Under a robot's floor plate, whose underside is 84 mm above the ground, a block has to hold two charging contacts and keep them apart at 29.2 V and 5 A, 150 a year. From the midpoint of the contacts' single row of screws, each contact is 38 wide, 3 thick and centred at ±23, with its underside 32 above the ground, and bends upward from 10 mm toward the tail; its outer M4 screw at ±34 only fixes it, and the inner one at ±12 is a live stud that goes up through an opening in the plate that is 40 wide and reaches from 22 mm toward the nose to 8 toward the tail, while the plate's own M4 screws are at ±28, 8 mm toward the nose. Two casters sweep circles of 58 mm radius round points at ±90, 46 mm toward the nose.

Both poles are screwed to the same piece, so it must insulate. Acetal does, and it mills cleanly and takes threads; 150 a year don't call for a mould. The heights leave 84 - 32 - 3 = 49 mm for the block.

In plan it is 84 wide, to back the contacts to their outer edges, and 34 deep: from 24 toward the nose, just past the plate's opening, to 10 toward the tail, where the contacts bend up. A square corner toward the nose would lie 53 from a caster's axis, inside its 58 mm sweep. I cut both corners back until the front is 62 wide, which leaves 3 mm of clearance.

Each stud passes through a 4.5 hole with a pocket 12 across and 4 deep at the bottom. A nut in the pocket clamps contact and stud metal on metal, so the current doesn't depend on plastic that creeps. The other four screws get threads 12 deep.

CAD program (build123d, mm):

```python
"""Charge block. x = y = 0 is the midpoint of the contacts' row of screws, and -y is toward the nose.
z = 0 is the block's underside, 35 above the ground."""

from build123d import *

THICK = 3
CLEAR = {2.5: 2.9, 3: 3.4, 4: 4.5, 5: 5.5, 6: 6.6}
PAN_Z = 84
CONTACT_Z = 32  # the dock's sprung contacts stand 35 to 43 high, and are pressed down to this
CHARGE_SIDE = ((31, -24), (42, -8), (42, 10))
CHARGE_H = PAN_Z - CONTACT_Z - THICK
CHARGE_R = 4
CONTACT_X = 23
CONTACT_SCREWS, CHARGE_SCREWS = 22, ((-28, -8), (28, -8))  # a contact's inner screw is its stud
NUT_POCKET = (12, 4)
CONTACT_STUDS, CONTACT_FIXINGS = [[(s * (CONTACT_X + e * CONTACT_SCREWS / 2), 0) for s in (-1, 1)] for e in (-1, 1)]


def charge_plan():
    with BuildSketch() as outline:
        Polygon(*CHARGE_SIDE, *[(-x, y) for x, y in CHARGE_SIDE[::-1]], align=None)
        fillet(outline.vertices(), CHARGE_R)
    return outline.sketch


with BuildPart() as block:
    extrude(charge_plan(), CHARGE_H)
    with Locations(*CONTACT_STUDS):
        Hole(CLEAR[4] / 2)
        Hole(NUT_POCKET[0] / 2, NUT_POCKET[1])  # a nut clamps the contact to its stud, metal on metal
    with Locations(*CONTACT_FIXINGS, *[(x, y, CHARGE_H) for x, y in CHARGE_SCREWS]):
        Hole(4 / 2, 12)

result = block.part
```
